- Job: keep a toy airplane's freely turning wheel from running inward onto the bend of its wire leg.
- Datum: the point where the bend ends and the straight axle begins. The axle is round spring wire of 1 mm and runs 9.3 mm outward.
- The wheel's hub, 3.4 mm across, starts 2.3 mm from the datum and needs about 0.2 mm of play.
- It goes on from the axle's free end, by hand, and has to stay put.
- Side load in a landing: about the airplane's weight, 0.3 N.
- Used outdoors, on grass and hard floors. 200,000 a year.

A rigid ring would need a close bore or glue to stay on plain wire. A soft one holds by stretching, so I injection mould it in TPE with a 0.8 mm bore for the 1 mm wire.

It is 2 mm long. Set just outboard of the bend, it leaves the hub its 0.2 mm. A side load pushes it toward the bend, which stops it even if the grip slips.

The outside is 3.2 mm wide and has 2 degrees of draft, so the hub meets a face of about 3.1 mm, nearly its own width. The bore opens to 1.4 mm at the wide end. That end goes on first and finds the wire without tools.

CAD program (OpenSCAD, mm):

```openscad
// Wheel collar. Sits against the leg's last bend, and keeps the wheel off it.

$fn = 96;

FOAM_DRAFT = 2;
GEAR_WIRE = 1;
CAP_D = 2.8;
CAP_GRIP = 0.2;
COLLAR_LENGTH = 2;

LEAD_IN = 0.3;

module collar() {
    outer_r = (CAP_D + 0.4) / 2;
    bore_r = (GEAR_WIRE - CAP_GRIP) / 2;

    rotate_extrude()
        polygon([
            [GEAR_WIRE / 2 + 0.2, 0],
            [outer_r, 0],
            [outer_r - COLLAR_LENGTH * tan(FOAM_DRAFT), COLLAR_LENGTH],
            [bore_r, COLLAR_LENGTH],
            [bore_r, LEAD_IN]
        ]);
}

collar();
```
